- In a picking robot, two parallel rods are pulled together by a tension spring. This part links one end of the spring to one rod and lets it swivel.
- Datum: the swivel axis, square to the rod.
- Rod end: 13 mm wide at the axis. A plastic bush through it, 13.4 mm long, stands out 0.2 mm each side. A sleeve 6 mm across and 14 mm long turns in the bush, with an M4 thread at each end.
- Spring: 1.8 mm wire, 12 mm coils, hooked on the line between the two rods. Its hook ends 15.5 mm from the axis.
- Pull: 84 N in use, 143 N while a rod is being lifted off its ball.
- It moves with the arms, so keep it light. Wiped with damp cloths.
- 1,800 a year.

A light part that straddles a rod and holds a hook can be one bent strip. I laser cut it from 1.2 mm stainless 304, which needs no coating, and form it over a mandrel.

The two legs stand 14 mm apart inside, so they clamp on the ends of the sleeve and clear the 13 mm rod end by 0.5 mm each side, and its 13.4 mm bush by 0.3 mm. Round eyes 10 mm across take the M4 screws. Beyond a knee 8 mm from the axis the legs close to a nose. Its 1.5 mm inside radius centres the 1.8 mm wire about 16 mm out.

The strip narrows from 10 to 4.8 mm toward the nose, so that it passes through the spring's hook, which is 8.4 mm wide inside. At 143 N the slanting legs pull each knee inward with 49 N. At the edge of the sleeve, 5 mm back, that bends the 9 mm wide strip to about 110 MPa, which 304 takes.

CAD program (build123d, mm):

```python
"""Stirrup. It straddles a rod end and swivels about y; the spring hooks round its nose."""

import math
from build123d import *

CLEAR = {3: 3.4, 4: 4.5, 5: 5.5, 6: 6.6, 10: 11}
PIVOT_L = 14
STIRRUP_T, STIRRUP_R, STIRRUP_EYE, STIRRUP_WAIST, STIRRUP_KNEE, STIRRUP_NOSE = 1.2, 1.5, 10, 4.8, 8, 18.3
STIRRUP_SLANT = math.atan2(PIVOT_L / 2, STIRRUP_NOSE - STIRRUP_KNEE)


def outline(*points, on=Plane.XZ):
    """A closed sketch through (u, v) points; a third number rounds that corner."""
    with BuildSketch(on) as sketch:
        Polygon(*[p[:2] for p in points], align=None)
        for u, v, r in (p for p in points if len(p) == 3):
            fillet(sketch.vertices().sort_by_distance((u, v, 0))[0], r)
    return sketch.sketch


inside, outside, mitre = PIVOT_L / 2, PIVOT_L / 2 + STIRRUP_T, STIRRUP_T * math.tan(STIRRUP_SLANT / 2)
r, big, nose = STIRRUP_R, STIRRUP_R + STIRRUP_T, STIRRUP_NOSE
with BuildPart() as stirrup:
    extrude(outline((-STIRRUP_EYE, inside), (STIRRUP_KNEE, inside, r), (nose, 0, r), (STIRRUP_KNEE, -inside, r), (-STIRRUP_EYE, -inside), (-STIRRUP_EYE, -outside), (STIRRUP_KNEE + mitre, -outside, big),
                    (nose + STIRRUP_T / math.sin(STIRRUP_SLANT), 0, big), (STIRRUP_KNEE + mitre, outside, big), (-STIRRUP_EYE, outside), on=Plane.XY), STIRRUP_EYE, both=True)
    with BuildSketch(Plane.XZ):
        with BuildLine():
            Polyline((0, STIRRUP_EYE / 2), (STIRRUP_KNEE / 4, STIRRUP_EYE / 2), (STIRRUP_KNEE, STIRRUP_WAIST / 2), (2 * nose, STIRRUP_WAIST / 2), (2 * nose, 0))
            CenterArc((0, 0), STIRRUP_EYE / 2, 90, 90)
            mirror(about=Plane.XZ)
        make_face()
        Circle(CLEAR[4] / 2, mode=Mode.SUBTRACT)
    extrude(amount=PIVOT_L, both=True, mode=Mode.INTERSECT)

result = stirrup.part
```
